Datum: the robot base's foot and middle plane; positions are (across, height) in mm, across being positive to the right as seen from inside the base.

- Closes the rear of the base and carries all its connectors; 100 a year, IP30.
- Base: six M4 at ±52, heights 17, 76 and 135. The opening behind is 92 wide, from 22 to 137 high; the face around it is 124 wide and 156 high.
- Two round sockets, shell 32, at (±24, 46), put in from inside. Each flange is 42 square with M3 screws on a 33 square.
- Circuit board on M3 posts at ±40, heights 93 and 131.
- Its cell holder, centred at (21, 112), reaches 18 toward the plate from a board 12 away. The cell is changed from outside, under a lid with M3 screws at heights 83.5 and 140.5.
- Air fittings, M5 with 3.5 long studs, inside and outside at (−36, 78) and (−22, 78).
- M4 earth screws: inside at (−6, 76), outside at (0, 17).

Everything here is a hole or thread in one flat piece, so I mill it from 6061-T6 plate, 116 × 135 mm with 8 mm corners. It stays bare, because the earth lugs need metal contact.

The air fittings set the thickness. One screws in from each side of the same M5 hole, and two studs of 3.5 mm need 7 mm; the plate has 8. That also gives the M3 threads good depth.

The sockets pass through 32.5 mm holes from inside, so they can stay on their harness when they are unscrewed. Their flanges end 45 mm from the middle, 1 mm inside the base's opening.

The cell holder is higher than the gap to the board, so it stands in a window of 28 × 48 mm. This also lets fingers reach the cell. The lid's two screws sit just above and below the window.

The model, in build123d:

```python
"""Rear plate."""

import math
from dataclasses import dataclass
from build123d import *

STOCK = 2
LEAD = 0.5
PITCH = {2.5: 0.45, 3: 0.5, 4: 0.7, 5: 0.8, 6: 1, 8: 1.25, 10: 1.5, 12: 1.75}
CLEAR = {3: 3.4, 4: 4.5, 5: 5.5, 6: 6.6, 10: 11}
BASE_R = 100
BASE_H = 200
BASE_FLOOR = 10
FOOT_H = 21
FOOT_BOLTS = 165
BOX_X = -175
BOX_H = 156
J1_SEAT, DECK_Z = 188, 180


def brick(x, y, z, r=0, along=Axis.Z):
    """A block between two limits on each axis, its edges along one axis rounded."""
    solid = Solid.make_box(x[1] - x[0], y[1] - y[0], z[1] - z[0], Plane((x[0], y[0], z[0])))
    return solid.fillet(r, solid.edges().filter_by(along)) if r else solid


def polar(r, degrees, about=(0, 0)):
    return about[0] + r * math.cos(math.radians(degrees)), about[1] + r * math.sin(math.radians(degrees))


def point(face, level, spot=(0, 0)):
    """The point at a level along the face's axis; spot holds the other two coordinates."""
    k = "XYZ".index(face[1])
    return Vector(*spot[:k], level, *spot[k:])


def outward(face):
    return point(face, float(face[0] + "1"))


def frame(face, level, spot=(0, 0)):
    """A place whose z points out of the face."""
    return Plane(point(face, level, spot), x_dir=point(face, 0, (1, 0)), z_dir=outward(face)).location


def ring(pcd, count, start=0, about=(0, 0)):
    return tuple(polar(pcd / 2, start + 360 * k / count, about) for k in range(count))


def grid(us, vs):
    return tuple((u, v) for u in us for v in vs)


@dataclass(frozen=True)
class Holes:
    """Like holes in one face. kind: drill, tap, ream, bore (H7), mill (round pocket) or sink (flat counterbore). rise: stock above the face. slant: the place of a slanted face."""

    face: str
    level: float
    spots: tuple
    d: float
    depth: float
    kind: str = "drill"
    through: bool = False
    rise: float = 0
    lead: float = 0
    slant: Location = None

    def places(self, lift=0):
        return [(self.slant or Pos()) * frame(self.face, self.level, spot) * Pos(0, 0, lift) for spot in self.spots]

    @property
    def drill_depth(self):
        """A blind hole is drilled on past its thread or its reamed length."""
        return self.depth + (0 if self.through else {"tap": 3 * PITCH.get(self.d, 0), "ream": 1}.get(self.kind, 0))

    @property
    def drill_d(self):
        return round(self.d, 1) - {"tap": PITCH.get(self.d, 0), "ream": 0.25 if self.d > 13 else 0.2}.get(self.kind, 0)

    def tools(self):
        r, low = self.d / 2, -self.depth - 0.2 * self.through
        corners = [(0, self.rise), (r + self.lead, self.rise), (r + self.lead, 0), (r, -self.lead), (r, low)]
        if self.drill_depth > self.depth:
            corners += [(self.drill_d / 2, low), (self.drill_d / 2, -self.drill_depth)]
        corners = list(dict.fromkeys([*corners, (0, corners[-1][1])]))
        tool = Solid.revolve(Face(Wire.make_polygon([(x, 0, z) for x, z in corners])), 360, Axis.Z).clean()
        return [place * tool for place in self.places()]


@dataclass(frozen=True)
class Flat:
    """A milled face or pocket between limits on the face's two other axes."""

    face: str
    level: float
    u: tuple
    v: tuple
    rise: float
    r: float = 0

    def tools(self):
        k = "XYZ".index(self.face[1])
        spans = [self.u, self.v]
        spans.insert(k, sorted((self.level, self.level + self.rise * float(self.face[0] + "1"))))
        return [brick(*spans, self.r, (Axis.X, Axis.Y, Axis.Z)[k])]


def cut(*features):
    for feature in features:
        add(feature.tools(), mode=Mode.SUBTRACT)


CENTRE = ((0, 0),)


@dataclass(frozen=True)
class Reducer:
    """A strain wave unit. Its flange seats on z = 0, the output looks up and the input end down."""

    size: int
    ratio: int
    rated: float
    peak: float
    od: float
    flange: float
    pcd: float
    count: int
    screw: int
    body: float
    depth: float
    out_z: float
    low: float
    bore: float
    shaft: float
    out_d: float
    out_pcd: float
    out_count: int
    out_screw: int
    in_d: float
    in_pcd: float
    grams: tuple
    tip: float = 0  # where the motor's shaft ends in a directly driven unit
    back_pcd: float = 0  # of twelve threads round its open back, for a motor's adapter
    in_count: int = 6

    @property
    def outputs(self):
        return Holes("+Z", self.out_z, ring(self.out_pcd, self.out_count, 180 / self.out_count), self.out_screw, self.out_screw + 3, "sink")

    @property
    def dowel(self):
        """Diameter and length of the diamond pin that clocks the link on the output; its shank is pressed into the link, its head stands in the output."""
        return {4: (5, 12), 3: (3, 10)}[self.out_screw]

    def dowel_hole(self, face, level, depth, about=(0, 0)):
        """The link's hole for that pin."""
        return Holes(face, level, ring(self.out_pcd, 1, 0, about), self.dowel[0] - TIGHT, depth, "ream", True)

    @property
    def inputs(self):
        return Holes("-Z", self.low, ring(self.in_pcd, self.in_count), 3, 4.5, "sink")

    @property
    def mouth(self):
        """The open back of a directly driven unit, which its wave generator passes."""
        return self.out_d - 6

    @property
    def back_threads(self):
        return [Holes("-Z", -self.depth, ring(self.back_pcd, 12), self.screw, 9, "sink")] if self.back_pcd else []


SIZE_25 = Reducer(25, 100, 87, 204, 115, 9, 102, 12, 4, 90, 27.5, 21, -33.5, 29, 35, 76, 57, 12, 4, 42, 35.5, (1428, 420, 200))


@dataclass(frozen=True)
class Belt:
    """A round-tooth belt stage: the reducer's pulley, the motor's pulley and the belt's own teeth; how deep the first sinks its screws."""

    pitch: int
    width: int
    driven: int
    driver: int
    teeth: int
    well: float = 3.5

    @property
    def form(self):
        """Land inside the pitch line, back outside it, groove depth and width, face between flanges, flange thickness, hub diameter and length, set screw."""
        return {5: (0.572, 1.168, 2.16, 3.2, 11, 1.5, 28, 8, 5), 3: (0.381, 0.799, 1.28, 2, 7.5, 1.2, 20, 7.5, 4)}[self.pitch]

    def radius(self, teeth):
        return teeth * self.pitch / (2 * math.pi)

    @property
    def centres(self):
        b = self.pitch * (self.teeth - (self.driven + self.driver) / 2)
        return (b + math.sqrt(b * b - 8 * (self.radius(self.driven) - self.radius(self.driver)) ** 2)) / 4

    @property
    def slant(self):
        return math.asin((self.radius(self.driven) - self.radius(self.driver)) / self.centres)

    @property
    def collar(self):
        return 1.5 if self.pitch == 5 else 1

    @property
    def middle(self):
        """From the reducer's input end to the belt's middle."""
        return self.collar + self.form[4] / 2


J1_BELT = Belt(5, 9, 30, 30, 55, 0)
TIGHT = 0.03  # what a hole is under size that holds a dowel
NOTCH, NOTCH_L = 4, 6  # width and length of the notch for a zeroing key
J1_MOTOR_X, J1_MOTOR_Z, BIG_PLATE = -J1_BELT.centres, 133, (64, 88, 6)
BIG_SLOTS = grid((-22, 22), (-38, 38))
J1_STOP_PCD, J1_STOP_TURN, J1_STOP_Z = 150, 60, 194  # the head of an M12 screw meets the buffer on another at 162 degrees each way
HATCH = ((-97, 74), (-54, 54))
HATCH_Z = 4
RIB_Z, RIB_SCREWS, RIB_EARTH = 70, grid((38, 50), (0,)), ((63, 0),)
PANEL = ((-58, 58), (10, 145))
PANEL_R = 8
PANEL_T = 8
BOARD_Z = 112
BOARD_HOLES = grid((-40, 40), (-19, 19))
CELL_X = 21
CELL_WINDOW, LID_SCREWS = (28, 48), grid((0,), (-28.5, 28.5))
SOCKETS = {"power": (-24, 46), "signal": (24, 46)}
SOCKET_D = 32
SOCKET_BOLTS = 33
AIR_PORTS, EARTH, OUTER_EARTH = grid((-36, -22), (78,)), (-6, 76), (0, 17)


def notch(face, level, rim, depth=NOTCH_L, about=(0, 0), across=False):
    """A zero notch that runs from a face along a link's outside; its floor lies at rim on the face's first axis, or across on its second."""
    spans = [sorted((about[across] + rim, about[across] + rim + math.copysign(8, rim))), (about[not across] - NOTCH / 2, about[not across] + NOTCH / 2)]
    return Flat(face, level - depth * float(face[0] + "1"), *map(tuple, spans[::-1] if across else spans), depth + 0.5, 1.6)


BASE_CUTS = dict(
    sole=Flat("-Z", 0, (BOX_X - 10, 110), (-110, 110), 5),
    hatch=Flat("-Z", HATCH_Z, (HATCH[0][0] - 4, HATCH[0][1] + 12), (-68, 68), HATCH_Z, 10),
    hatch_screws=Holes("-Z", HATCH_Z, grid((-55, 50), (-62, 62)), 4, BASE_FLOOR - HATCH_Z, "tap", True),
    bolts=Holes("-Z", 0, grid((-FOOT_BOLTS / 2, FOOT_BOLTS / 2), (-FOOT_BOLTS / 2, FOOT_BOLTS / 2)), CLEAR[10], FOOT_H, through=True),
    dowels=Holes("-Z", 0, grid((62,), (-88, 88)), 6, 10, "ream", lead=LEAD),
    posts=Holes("-Z", J1_MOTOR_Z + BIG_PLATE[2], tuple((J1_MOTOR_X + u, v) for u, v in BIG_SLOTS), 20, 0, "sink", rise=STOCK + 1),
    motor_screws=Holes("-Z", J1_MOTOR_Z + BIG_PLATE[2], tuple((J1_MOTOR_X + u, v) for u, v in BIG_SLOTS), 5, 12, "tap"),
    rib=Holes("-Z", RIB_Z, RIB_SCREWS + RIB_EARTH, 20, 0, "sink", rise=STOCK + 1),
    rib_screws=Holes("-Z", RIB_Z, RIB_SCREWS, 4, 8, "tap", True),
    earth=Holes("-Z", RIB_Z, RIB_EARTH, 4, 8, "tap", True),
    top=Flat("+Z", BASE_H, (-105, 105), (-105, 105), 5),
    seat=Holes("+Z", J1_SEAT + STOCK, CENTRE, 126, STOCK, "mill", rise=J1_STOP_Z - J1_SEAT),
    bore=Holes("+Z", J1_SEAT, CENTRE, SIZE_25.body, 12, "bore", True, lead=LEAD),
    reducer_screws=Holes("+Z", J1_SEAT, ring(SIZE_25.pcd, 12), 4, 12, "tap", True),
    stop_seat=Holes("+Z", J1_STOP_Z, ring(J1_STOP_PCD, 1, J1_STOP_TURN + 180), 32, 0, "sink", rise=STOCK + 1),
    stop=Holes("+Z", J1_STOP_Z, ring(J1_STOP_PCD, 1, J1_STOP_TURN + 180), 12, J1_STOP_Z - DECK_Z, "tap", True),
    zero=notch("+Z", BASE_H, 2.5 - BASE_R),
    bolt_seats=Holes("+Z", FOOT_H, grid((-FOOT_BOLTS / 2, FOOT_BOLTS / 2), (-FOOT_BOLTS / 2, FOOT_BOLTS / 2)), 20, 3, "sink", rise=3),
    rear=Flat("-X", BOX_X, (-70, 70), (-6, BOX_H + 6), 4),
    panel_screws=Holes("-X", BOX_X, grid((-52, 52), (17, 76, 135)), 4, 8, "tap"),
)
PANEL_CUTS = dict(  # z = 0 lies on the base; x is across and y the height, and the inside looks up
    sockets=Holes("+Z", 0, tuple(SOCKETS.values()), SOCKET_D + 0.5, PANEL_T, "mill", True),
    screws=Holes("+Z", 0, BASE_CUTS["panel_screws"].spots, CLEAR[4], PANEL_T, through=True),
    socket_screws=Holes("+Z", 0, tuple(s for at in SOCKETS.values() for s in ring(SOCKET_BOLTS * math.sqrt(2), 4, 45, at)), 3, PANEL_T, "tap", True),
    posts=Holes("+Z", 0, tuple((u, BOARD_Z + v) for u, v in BOARD_HOLES), 3, PANEL_T, "tap", True),
    air=Holes("+Z", 0, AIR_PORTS, 5, PANEL_T, "tap", True),
    earth=Holes("+Z", 0, (EARTH, OUTER_EARTH), 4, PANEL_T, "tap", True),
    window=Flat("+Z", -PANEL_T - 0.4, *[(c - size / 2, c + size / 2) for c, size in zip((CELL_X, BOARD_Z), CELL_WINDOW)], PANEL_T + 0.4, 4.5),
    lid_screws=Holes("+Z", 0, tuple((CELL_X + u, BOARD_Z + v) for u, v in LID_SCREWS), 3, PANEL_T, "tap", True),
)

with BuildPart() as plate:
    add(brick(*PANEL, (-PANEL_T, 0), PANEL_R))
    cut(*PANEL_CUTS.values())

result = plate.part.solid()
```
